At the front of a 13 kg mower this part meets trees and kerbs first, at 0.46 m/s, while standing grass should still pass under the nose to the blades. It wraps a plastic cover whose outline, from the ground point under the rear axle (x rearward), runs from x −484 on the centre line to y ±197 at x −300. Screws of 2.9 mm come up through lugs with tops at z 69, near (−488,0), (−421,±154) and (−374,±189). It must stay below a charging slot whose edge is at z 106, and 20,000 a year are needed.

Each full-speed bump brings 13 × 0.46² / 2 = 1.4 J, again and again. Polypropylene bends and recovers where a stiffer plastic might crack, and scuffs show little. It is injection moulded with a 2.5 mm wall.

The band stands 10 mm proud of the cover, so it touches first. Its front face ends at z 85, and a sloping ledge leads back to the cover at z 92, well below the charging slot.

A solid band with its foot at z 33 would press tall grass flat. So 21 slots, about 8 mm wide at a pitch of 12.7 mm, open the front up to z 63. A rib behind each tooth keeps it from folding back.

The slots face forward, across the mould's pull, and one slide forms them all. Five posts inside take the screws from below, where no head shows.

CAD program (CadQuery, mm):

```python
"""Bumper."""

import math
import cadquery as cq

WALL = 3
SCREWS = {2.2: (1.8, 2.6, 5), 2.9: (2.4, 3.4, 6.5), 3.5: (2.9, 4, 7.5), 4.2: (3.5, 4.6, 9)}  # pilot, clearance, boss
FLANK = ((-485, 0, 0, 3, 6), (-481, 44, 0, 3, 6), (-464, 92, 0, 3, 6), (-435, 134, 0, 3, 6), (-398, 172, 0, 3, 6),
         (-352, 196, 2, 3, 6), (-300, 197, 8, 3, 6), (-245, 196, 7, 2, 4), (-197, 197, 6, 2, 4), (-166, 201, 7, 2, 4),
         (-150, 212, 3, 3, 6), (-136, 222, 1, 4, 9), (-105, 224, 0, 2, 4), (-40, 225, 0, 2, 4), (40, 225, 0, 2, 4),
         (105, 225, 0, 2, 10), (150, 225, 0, 8, 36), (168, 203, 0, 12, 50), (170, 150, 0, 6, 28), (169, 75, 0, 4, 20), (169, 0, 0, 4, 20))
FLANK_LEVELS = (23, 33, 44, 56, 72, 92, 116, 144, 176, 210, 250, 295)
WAIST_Z = 90
SKIRT_Z = 33
CHIN_Z = 66
BUMPER_STAND, BUMPER_WALL, BUMPER_TOP, BUMPER_EDGE, BUMPER_END = 10, 2.5, 92, 85, -287
BUMPER_LOW, BUMPER_FOOT = 26, cq.Plane(cq.Location((-495, 0, SKIRT_Z), (0, 1.5, 0)))  # the foot falls toward the ends
COMB_PITCH, COMB_SLOTS, COMB_SLOT, COMB_TOP, COMB_END_R = 12.7, 21, 7.6, 63, 8
BUMPER_STATIONS = (0, 3.45, 4.55)  # screw places along the flank's control points


def tan(degrees):
    return math.tan(math.radians(degrees))


def peg(d, z0, z1, draft=0.0):
    """A round post or hole, d across at z0, that narrows toward z1 by the draft."""
    profile = [(0, z0), (d / 2, z0), (d / 2 - abs(z1 - z0) * tan(draft), z1), (0, z1)]
    return cq.Workplane("XZ").polyline(profile).close().revolve(360, (0, 0, 0), (0, 1, 0))


def pilot(size, mouth, floor):
    return peg(SCREWS[size][0], mouth, floor, 0.7)


def pad(length, width, z0, z1, draft=0.0, at=(0, 0)):
    """A rectangular block that narrows from z0 toward z1 by the draft."""
    slim = 2 * abs(z1 - z0) * tan(draft)
    return (
        cq.Workplane("XY", origin=(at[0], at[1], z0))
        .rect(length, width)
        .workplane(offset=z1 - z0)
        .rect(length - slim, width - slim)
        .loft(ruled=True)
    )


def left(way):
    """The unit vector square to `way` in plan, on its left."""
    unit = way.normalized()
    return cq.Vector(-unit.y, unit.x, 0)


def grown(points, by):
    """A closed clockwise run of points, moved outward."""
    return [b + left(c - a) * by for a, b, c in zip(points[-1:] + points[:-1], points, points[1:] + points[:1])]


def blend(controls, t):
    """The point at t on the cubic B-spline of these control vectors, taken as a closed run."""
    k, f = math.floor(t), t % 1
    weights = ((1 - f) ** 3, 3 * f ** 3 - 6 * f * f + 4, -3 * f ** 3 + 3 * f * f + 3 * f + 1, f ** 3)
    return sum((controls[(k + i - 1) % len(controls)] * (w / 6) for i, w in enumerate(weights)), cq.Vector(0, 0, 0))


def flank_controls(z):
    rows = [*FLANK, *((x, -y, *rest) for x, y, *rest in FLANK[-2:0:-1])]
    plan, t = [cq.Vector(x, y, 0) for x, y, *_ in rows], (z - WAIST_Z) / 80
    outward = [q - p for p, q in zip(plan, grown(plan, 1))]
    lean = [low * t + (high - 2 * low) * max(t, 0) ** 3 / 8 - flare * math.exp((SKIRT_Z - z) / 13) for _, _, flare, low, high in rows]
    return [p - n * by for p, n, by in zip(plan, outward, lean)]


def flank_point(t, z, out=0.0, controls=None):
    """The point of the flank at station t and height z, or `out` outside it."""
    controls = controls or flank_controls(z)
    way = blend(controls, t + 0.01) - blend(controls, t - 0.01)
    return blend(controls, t) + left(way) * out + cq.Vector(0, 0, z)


def flank_line(z, out, controls=None):
    controls = controls or flank_controls(z)
    count = 4 * (len(FLANK) - 1)
    points = [flank_point((k + count / 2) / 2, z, out, controls) for k in range(count)]
    return cq.Wire.assembleEdges([cq.Edge.makeSpline(points, periodic=True, parameters=list(range(count + 1)))])


def within_flank(depth):
    return cq.Workplane(obj=cq.Solid.makeLoft([flank_line(z, -depth) for z in FLANK_LEVELS]))


def bumper_screws():
    return [flank_point(s * t, CHIN_Z + WALL, 3.9) for t in BUMPER_STATIONS for s in ((-1, 1) if t else (1,))]


def bumper_body(inset, foot=BUMPER_LOW):
    """The bumper's outside, or the room `inset` within it: an upright band, a sloping ledge and ends that fall away."""
    plan = flank_controls(WAIST_Z)
    ledge = (BUMPER_TOP - BUMPER_EDGE) / BUMPER_STAND
    edge = BUMPER_EDGE - inset * (math.hypot(1, ledge) - ledge)
    stand = BUMPER_STAND - inset
    band = cq.Solid.makeLoft(
        [
            flank_line(foot, stand + (edge - foot) * tan(1.2), plan),
            flank_line(edge, stand, plan),
            flank_line(edge + 12 * ledge, stand - 12, plan),
        ],
        True,
    )
    shoulder = (BUMPER_END - 20 - inset * 0.8, BUMPER_TOP - 3 - inset)
    side = (
        cq.Workplane("XZ")
        .polyline([(-520, 0), (BUMPER_END + 12 - inset, 0), shoulder, (-400, BUMPER_TOP + 8 - inset), (-520, BUMPER_TOP + 8 - inset)])
        .close()
        .extrude(240, both=True)
        .edges("|Y")
        .edges(cq.selectors.NearestToPointSelector((shoulder[0], 0, shoulder[1])))
        .fillet(34 - inset)
    )
    return cq.Workplane(obj=band).intersect(side)


COMB = [(k - (COMB_SLOTS - 1) / 2) * COMB_PITCH for k in range(COMB_SLOTS)]


def comb_slots():
    openings = (
        cq.Sketch()
        .push([(y, (BUMPER_LOW + COMB_TOP) / 2) for y in COMB])
        .trapezoid(COMB_SLOT + 1.7, COMB_TOP - BUMPER_LOW, 88.5)
        .reset()
        .vertices(">Y")
        .fillet(2)
    )
    slots = cq.Workplane("YZ", origin=(-520, 0, 0)).placeSketch(openings).extrude(110)
    for side in (-1, 1):  # the band's rounded foot beside the comb
        edge, low = side * (COMB[-1] + COMB_SLOT / 2), SKIRT_Z - 2.5
        bulge = COMB_END_R * (1 - math.sqrt(0.5))
        slots = slots.union(
            cq.Workplane("YZ", origin=(-520, 0, 0))
            .moveTo(edge, low + COMB_END_R)
            .lineTo(edge, BUMPER_LOW)
            .lineTo(edge + side * COMB_END_R, BUMPER_LOW)
            .lineTo(edge + side * COMB_END_R, low)
            .threePointArc((edge + side * bulge, low + bulge), (edge, low + COMB_END_R))
            .close()
            .extrude(110)
        )
    return slots


room = bumper_body(BUMPER_WALL, BUMPER_LOW - 2)
for y in [COMB[0] - COMB_PITCH, *COMB]:
    room = room.cut(pad(100, 3.6, BUMPER_TOP + 5, BUMPER_LOW - 3, 0.55, (-465, y + COMB_PITCH / 2)))
for q in bumper_screws():
    post = peg(7.8, CHIN_Z + WALL, BUMPER_TOP + 5, -0.6) if abs(q.y) > 1 else pad(7.8, 6, CHIN_Z + WALL, BUMPER_TOP + 5, -0.6)
    room = room.cut(post.translate((q.x, q.y, 0)))

skirt = cq.Solid.extrudeLinear(flank_line(SKIRT_Z + 0.5, 0.7), [], cq.Vector(0, 0, -12))
bumper = (
    bumper_body(0)
    .cut(room)
    .cut(cq.Workplane(obj=skirt))
    .cut(within_flank(-0.3).intersect(pad(1200, 600, SKIRT_Z + 0.5, 120)))
    .cut(cq.Workplane(BUMPER_FOOT).rect(1200, 600).extrude(-50))
    .cut(comb_slots())
)
for q in bumper_screws():
    bumper = bumper.cut(pilot(2.9, CHIN_Z, BUMPER_EDGE).translate((q.x, q.y, 0)))

result = bumper
```
